This part carries a small table from row to row, 47 mm forward and 9 mm back from zero, moved by hand with about 5 N. Take as datum the point midway between its two hardened guide rods, 9.96 mm thick and 26 mm apart, level with them; distances run backwards at zero travel. A pinion of module 0.6 with 18 teeth, each 0.06 mm thinner than nominal, turns 18 mm below the datum and 13 mm behind it. The table's underside lies 15 mm above, above a slot 25 mm wide, with two M3 screws at 15 and 28 mm and two 3 mm pins at 21.5 and 49 mm. A 4 mm notched steel strip goes on the left, where a wall stands 30 mm from the datum, with M3 screws at 17 and 49 mm, 4 mm below the rods; end walls at −36.5 and 64.5 mm, each with a gap 10 mm wide in the middle, limit the travel. Ten a year.

Brass runs well on hardened steel, so the slider is its own bearing and needs no bushes. Two 10 mm holes are reamed right through, with 0.04 mm of play on the rods.

The end walls stand 101 mm apart and the travel is 56 mm, so a body 45 mm long stops against them at both ends. It is 51 mm wide, which puts the notched strip's outer face 0.5 mm from the wall. The body is 15 mm high, with a neck 22 mm wide that rises through the slot with 1.5 mm on each side and carries the table's threads and pin holes.

The rack is cut into a rib 8 mm wide underneath. Over the travel the pinion meets it from 4 to 60 mm behind the datum, so the rib runs from 3.6 to 62 mm, past both ends of the body, and passes through the gaps in the end walls. It is cut in the solid, last of all, and therefore lies true to the finished rod holes. The notched strip locates the table, so the backlash in the teeth, 0.06 mm from the rack and as much from the pinion, 0.12 mm in all, does no harm.

CAD program (CadQuery, mm):

```python
"""Slider."""

import math
import cadquery as cq

EDGE = 0.3  # lead-in of the reamed holes
PITCH = {2: 0.4, 2.5: 0.45, 3: 0.5, 4: 0.7, 5: 0.8, 6: 1, 8: 1.25}
BOX_Z = 50
HIGH_H = 112
SLIDER_Y = (10.5, 55.5)
TABLE_ROD_D = 10
TABLE_ROD_X = (-13, 13)
TABLE_ROD_Z = 148
SLIDER_W, SLIDER_H, NECK_W, RACK_W, SLIDER_SCREW_Y, SLIDER_PIN_Y = 51, 15, 22, 8, (15, 28), (21.5, 49)
NOTCH_SCREWS = [(17, -4), (49, -4)]
MODULE = 0.6
TEETH = 18
BACKLASH = 0.06
WHEEL_Y = 13
WHEEL_Z = 130
TABLE_Z = BOX_Z + HIGH_H + 1


def point_of(d):
    """Length of a 118 degree drill point."""
    return d / 2 / math.tan(math.radians(59))


def drill(section):
    """Revolves a section of (radius, depth) points into a tool that points down from the origin."""
    return cq.Workplane("XZ").polyline([(r, -z) for r, z in section]).close().revolve(360, (0, 0), (0, 1))


def tapped(size, depth):
    """Blind tapped hole; the tap drill runs two pitches further."""
    core, end = size - PITCH[size], depth + 2 * PITCH[size]
    return drill([
        (0, 0), (size / 2, 0), (size / 2, depth),
        (core / 2, depth), (core / 2, end), (0, end + point_of(core)),
    ])


def pin_hole(d, depth):
    """Blind reamed hole with a lead-in."""
    core, end = d - 0.2, depth + 1
    return drill([
        (0, 0), (d / 2 + EDGE, 0), (d / 2, EDGE), (d / 2, depth),
        (core / 2, depth), (core / 2, end), (0, end + point_of(core)),
    ])


PINION_R = MODULE * TEETH / 2
RACK_LINE = WHEEL_Z + PINION_R - TABLE_ROD_Z
RACK_GAPS = [WHEEL_Y + k * math.pi * MODULE for k in range(-5, 27)]

flank = math.tan(math.radians(20))
gap = (math.pi * MODULE / 2 + BACKLASH) / 2
root, tip = gap - 1.25 * MODULE * flank, gap + MODULE * flank

top = TABLE_Z - TABLE_ROD_Z
length = SLIDER_Y[1] - SLIDER_Y[0]

# body with the neck and the rod holes
slider = (
    cq.Workplane("XZ", origin=(0, SLIDER_Y[1], 0))
    .rect(SLIDER_W, SLIDER_H)
    .extrude(length)
    .union(
        cq.Workplane("XZ", origin=(0, SLIDER_Y[1], 0))
        .center(0, top / 2)
        .rect(NECK_W, top)
        .extrude(length)
    )
)
rods = (
    cq.Workplane("XZ", origin=(0, SLIDER_Y[1], 0))
    .pushPoints([(x, 0) for x in TABLE_ROD_X])
    .circle(TABLE_ROD_D / 2)
    .extrude(length)
)
slider = slider.cut(rods).edges("%CIRCLE").chamfer(EDGE)

# rack, from the middle of the first gap to the middle of the last
root_z, tip_z = RACK_LINE + 1.25 * MODULE, RACK_LINE - MODULE
outline = [(RACK_GAPS[0], -SLIDER_H / 2), (RACK_GAPS[0], root_z)]
for a, b in zip(RACK_GAPS, RACK_GAPS[1:]):
    outline += [(a + root, root_z), (a + tip, tip_z), (b - tip, tip_z), (b - root, root_z)]
outline += [(RACK_GAPS[-1], root_z), (RACK_GAPS[-1], -SLIDER_H / 2)]
rack = cq.Workplane("YZ").polyline(outline).close().extrude(RACK_W / 2, both=True)
slider = slider.union(rack)

# screws and pins of the table, screws of the notch
for y in SLIDER_SCREW_Y:
    slider = slider.cut(tapped(3, 8).translate((0, y, top)))
for y in SLIDER_PIN_Y:
    slider = slider.cut(pin_hole(3, 6).translate((0, y, top)))
notch_screw = tapped(3, 5).rotate((0, 0, 0), (0, 1, 0), -90)
for y, z in NOTCH_SCREWS:
    slider = slider.cut(notch_screw.translate((-SLIDER_W / 2, y, z)))

result = slider
```
